In a soldering robot, the iron's housing must be able to rise 3 mm when the tip touches a board. This bracket hangs the housing on a small linear guide.

Datum: centre of the guide block's face; x right as seen from the front, y forward (towards the viewer), z up.

- Guide block: M3 threads, 3 mm deep, at x = ±7.5, z = ±8.
- Housing: underside at z = 30.5, M3 threads at x = 0, y = 12.4 and 19.6.
- Surrounding tool block: side walls at x = ±11.8, front wall at y = 9 up to z = 24.5. On top of that wall the bracket rests when down.
- Stop: a fixed M5 set screw along x, from the right to x = 8, at y = 4, z = 18.5. It must end the rise at 3 mm.
- Sensor: 4 mm inductive, range 1 mm on all metals, facing left from x = 11.8 at y = 4, z = 4.5. It must lose the metal after 2 mm of rise.
- Crash: 120 N upward at y = 59.
- Yearly need: 200.

An angle does this: a leg on the guide block and a foot under the housing. I mill it from 6061-T6 in two set-ups and anodise it.

The leg is 8 mm thick, which leaves 1 mm to the front wall. The width of 22.8 mm leaves 0.4 mm on each side. The foot is 6 mm thick, fills the height between rest face and housing, and takes two countersunk M3 screws from below.

A slot open to the right straddles the set screw. It is 8.5 mm high: 5 for the screw, 3 for the rise and 0.5 spare. It leaves a section of 17.7 x 8 mm. The crash bends this with 120 x 55 = 6,600 N mm, or 35 MPa, far below the alloy's yield.

A round notch in the right edge, 2.2 mm deep, lies below the sensor at rest. Its upper edge reaches the sensor's axis after about 2 mm of rise. The upper half of the sensor's face then still has metal 0.4 mm away, well within its range of 1 mm, so it will probably let go later than it must. A trial with the sensor has to show at what rise it switches; the notch must then move up by the excess. The guide's screw heads are sunk into the leg, clear of the front wall.

The model, in FreeCAD:

```python
"""Float bracket, drawn in the head's sizes: x as in the brief, but y runs to the rear, with the guide block's face at y = 9,
and the block's centre is at z = 191.5. The piece's own origin is at (0, 0, 222), level with the housing's underside."""

import FreeCAD as App
import Part
from FreeCAD import Vector

X, Y, Z = Vector(1, 0, 0), Vector(0, 1, 0), Vector(0, 0, 1)
CLEARANCE = {2: 2.4, 2.5: 2.9, 3: 3.4, 4: 4.5, 5: 5.5, 6: 6.6, 8: 9}
COUNTERBORE = {2.5: 5.2, 3: 6.1, 4: 7.6, 5: 9.5, 6: 11}
MGN9_HEIGHT, MGN9_ACROSS, MGN9_ALONG, MGN9_THREAD = 10, 15, 16, 3  # the long block, H


def about(middle, size):
    return (middle - size / 2, middle + size / 2)


def holes(starts, way, d, depth):
    return [Part.makeCylinder(d / 2, depth, start, way) for start in starts]


SLIDE_Y = 19
BLOCK_X, BLOCK_Y, BLOCK_Z = about(0, 36), (-13, SLIDE_Y), (157, 232)
ACCESSORY_PAD = (3, 2, 206)  # right edge, height, lower end
FLOAT = 3
FLOAT_SEAT = 216
FLOAT_W = 22.8
FLOAT_LEG = (8, 179.5)
FLOAT_BLOCK_Z = 191.5
FLOAT_BLOCK_SCREW = 6
FLOAT_STOP = Vector(BLOCK_X[1], 5, 210)  # set flush with medium thread locker, it ends the travel; unscrewed, it frees the tool block
FLOAT_STOP_D, FLOAT_STOP_LENGTH = 5, 10
FLOAT_NOTCH = (6.4, 191)
NOSE_Z = (222, BLOCK_Z[1])
NOSE_SCREWS = [Vector(0, y, FLOAT_SEAT) for y in (-10.6, -3.4)]
SCREW_D = 3


def make_float_bracket():
    x, face = about(0, FLOAT_W), SLIDE_Y - MGN9_HEIGHT
    front, leg = BLOCK_Y[0] - ACCESSORY_PAD[1], face - FLOAT_LEG[0]
    profile = [
        Vector(x[0], front, FLOAT_SEAT),
        Vector(x[0], leg, FLOAT_SEAT),
        Vector(x[0], leg, FLOAT_LEG[1]),
        Vector(x[0], face, FLOAT_LEG[1]),
        Vector(x[0], face, NOSE_Z[0]),
        Vector(x[0], front, NOSE_Z[0]),
    ]
    bracket = Part.Face(Part.makePolygon(profile + profile[:1])).extrude(X * FLOAT_W)

    left = FLOAT_STOP.x - FLOAT_STOP_LENGTH - 1.7
    low, high = FLOAT_STOP.z - FLOAT_STOP_D / 2 - FLOAT, FLOAT_STOP.z + FLOAT_STOP_D / 2 + 0.5
    slot = Part.makeBox(FLOAT_STOP.x - left, FLOAT_LEG[0], high - low, Vector(left, leg, low))
    slot = slot.makeFillet(1.6, [e for e in slot.Edges if e.BoundBox.YLength > FLOAT_LEG[0] / 2])
    bracket = bracket.cut(slot)

    for tool in holes([Vector(x[1] + 1, face, FLOAT_NOTCH[1])], -Y, FLOAT_NOTCH[0], FLOAT_LEG[0]):
        bracket = bracket.cut(tool)

    grip = FLOAT_BLOCK_SCREW - MGN9_THREAD + 0.5
    seats = [Vector(sx, face - grip, sz) for sx in about(0, MGN9_ACROSS) for sz in about(FLOAT_BLOCK_Z, MGN9_ALONG)]
    for tool in holes(seats, Y, CLEARANCE[SCREW_D], grip) + holes(seats, -Y, COUNTERBORE[SCREW_D], 5):
        bracket = bracket.cut(tool)

    rim = 1.12 * SCREW_D
    sinks = [Part.makeCone(rim, SCREW_D / 2, rim - SCREW_D / 2, seat, Z) for seat in NOSE_SCREWS]
    for tool in holes(NOSE_SCREWS, Z, CLEARANCE[SCREW_D], NOSE_Z[0] - FLOAT_SEAT) + sinks:
        bracket = bracket.cut(tool)

    # The piece's own origin is its placement; the solid stays where it is drawn.
    datum = Vector(0, 0, NOSE_Z[0])
    piece = Part.Compound([bracket.removeSplitter().Solids[0].translated(-datum)])
    piece.Placement = App.Placement(datum, App.Rotation())
    return piece


result = make_float_bracket()
Part.show(result)
```
